- The fixed outer tube of a trailer's parking wheel. Datum: its top end; distances run downward.
- A leg of 42 mm tube slides and turns inside it. The leg's top end travels from 35 to 245 mm down.
- The leg has an 8 mm cross pin, 50 mm long, just above its wheel fork. Wound right up, the pin's centre is 404 mm down. There the leg must stop and be locked against turning, so that it cannot unwind on the road.
- A split clamp, bore 48.6 mm and 60 mm high, grips the tube from outside. The tube must slide 180 mm through it.
- A cap with a 42.6 mm spigot closes the top and takes the screw's thrust.
- The wheel carries 1.5 kN, 135 mm off the tube's axis.
- Salt water, grit. 600 a year.

The clamp and the leg leave a tube of 48 mm outside and 43 mm inside: S235, 2.5 mm wall. That gives the leg 1 mm of play, which survives the zinc. Welded tube must be ordered with its inner seam scraped flush, since a raw bead can use up that play and jam the leg. The offset wheel bends it with 1.5 kN x 135 mm = 0.2 kNm; over 3.9 cm³ that is 52 MPa.

The length, 408 mm, follows from the pin. The lower end carries two vees, opposite each other, and the pin rises into both. Each vee opens at 60 degrees, so the pin finds it even if the leg stands slightly askew, and is drawn in without play. Seated, the pin touches only the flanks and stays 1 mm clear of the rounded root, so it wedges tight and cannot turn.

With the leg right down, 163 mm of it is still inside, enough to hold the wheel's sideways moment.

The tube is sawn, and both vees are milled in one pass. The ends are brushed so that no burr scrapes the leg. The outside stays plain, to slide in the clamp.

The part in CadQuery (millimetres):

```python
"""Jockey outer tube. Origin on its axis at the lower end, z up; the top end, the brief's datum, is at z = 408."""

from math import cos, radians, sin, tan
import cadquery as cq


def sind(a): return sin(radians(a))


def cosd(a): return cos(radians(a))


def tand(a): return tan(radians(a))


PITCH = 1.6  # parked nose down
TYRE_R = 290
AXLE_Z = TYRE_R
JOCKEY_X = -2795
JOCKEY_OUTER = (48, 2.5)
CASTER_R = 100
TRAIL = 135
CASTER_TOP = 45
CASTER_Z = AXLE_Z + (CASTER_R - AXLE_Z - (JOCKEY_X - TRAIL) * sind(PITCH)) / cosd(PITCH)
OUTER_TO = 651
JOCKEY_UP = 10
PARK_PIN, PARK_Z = (8, 50), CASTER_Z + CASTER_TOP + 10  # wound right up, this pin in the leg seats in two vees of the outer tube
VEE_DEPTH, VEE_ANGLE, VEE_R = 12, 30, 3  # to the sharp apex; each flank; root
OUTER_FROM = PARK_Z + JOCKEY_UP + PARK_PIN[0] / 2 / sind(VEE_ANGLE) - VEE_DEPTH


def make_tube(d, bore, length):
    return cq.Workplane("XY").circle(d / 2).circle(bore / 2).extrude(length)


d, wall = JOCKEY_OUTER
half_width = VEE_DEPTH * tand(VEE_ANGLE)
vee = (
    cq.Sketch()
    .polygon([(-half_width, 0), (half_width, 0), (0, VEE_DEPTH), (-half_width, 0)])
    .vertices(">Y")
    .fillet(VEE_R)
    .reset()
)
vees = cq.Workplane("YZ").placeSketch(vee).extrude(d, both=True)

result = make_tube(d, d - 2 * wall, OUTER_TO - OUTER_FROM).cut(vees)
```
